This is the fixed barrel of a small pin cylinder, 100,000 a year, for a lock kept in damp cars. Depths are from its front face.

It sits in a 17 mm bore, 14.5 deep. A 3 mm cross pin at depth 10, its axis 7 mm from the centre on the 270° side, must stop it turning or pulling out at 1 N m.

Inside turns an 8.94 mm core with a 9.8 x 1.2 mm head, flush in front. A clip on the core runs behind the shell, its front at depth 14.55. The core should float 0.05 mm each way.

Six stacks of 1.9 mm pins with 1.8 mm springs stand radially at depths 3, 4.3, 5.6, 6.9, 8.2 and 9.5, at 0, 90, 180, 0, 90 and 180°. The springs' outer ends lie 8.15 mm from the centre. A split band, 0.3 thick and 11.5 long, closes the chambers and is pushed on from the rear.

Fine bores and sliding pins suit free-cutting brass C360: turned and reamed, then drilled in a jig so that the chambers line up with the core's.

The front 1.5 mm is 16.94 mm across and centres the shell in its seat. Behind that it drops to 16.3 mm, which leaves 0.35 mm all round for the 0.3 mm band. The last 1.2 mm tapers by 0.3 mm in radius, to spread the band as it goes on.

The bore is 9 mm, 0.06 over the core. A 10 mm counterbore, 1.25 deep, takes the core's head; with a length of 14.5 mm it gives the 0.05 mm float at each end.

Chambers are 2.05 mm, loose enough for the pins to slide. A 3.1 mm slot crosses the side without pins. Its flat floor, 5.45 mm from the centre, lets the cross pin block both turning and withdrawal, and leaves 0.95 mm of wall over the bore.

The model, in CadQuery:

```python
"""Shell."""

import cadquery as cq

DOWEL_DEPTH = 10
DOWEL_R = 7
DOWEL_SLOT = 3.1
SEAT_D = 17
HEAD_SEAT_D = 10
FIT = 0.06
FACE_T = 1.5
SHELL_D = 16.3
SHELL_L = 14.5
SHELL_BORE = 9
CORE_HEAD_T = 1.2
FACE_D = SEAT_D - FIT
END_PLAY = 0.05  # the core floats so far each way: less than the pins' play, so that they still rise while the key is pushed or pulled
HEAD_SEAT_L = CORE_HEAD_T + END_PLAY
LEAD_L = 1.2
LEAD_H = 0.3
SHELL_CHAMBER_D = 2.05
FIRST_STACK, STACK_STEP = 3, 1.3
STACKS = [(90 * (k % 3), FIRST_STACK + k * STACK_STEP) for k in range(6)]  # angle and depth of each pin stack


def turned(outline):
    return cq.Workplane("XZ").polyline(outline).close().revolve(360, (0, 0, 0), (0, 1, 0))


shell = turned([(HEAD_SEAT_D / 2, 0), (FACE_D / 2 - 0.3, 0), (FACE_D / 2, 0.3), (FACE_D / 2, FACE_T), (SHELL_D / 2, FACE_T), (SHELL_D / 2, SHELL_L - LEAD_L),
                (SHELL_D / 2 - LEAD_H, SHELL_L), (SHELL_BORE / 2, SHELL_L), (SHELL_BORE / 2, HEAD_SEAT_L), (HEAD_SEAT_D / 2, HEAD_SEAT_L)])

for angle, depth in STACKS:
    chamber = (
        cq.Workplane("YZ", origin=(0, 0, depth))
        .circle(SHELL_CHAMBER_D / 2)
        .extrude(SHELL_D)
        .rotate((0, 0, 0), (0, 0, 1), angle)
    )
    shell = shell.cut(chamber)

# the retaining pin's slot
slot = cq.Workplane("XY", origin=(0, -DOWEL_R, DOWEL_DEPTH)).box(SHELL_D, DOWEL_SLOT, DOWEL_SLOT)
shell = shell.cut(slot)

result = shell
```
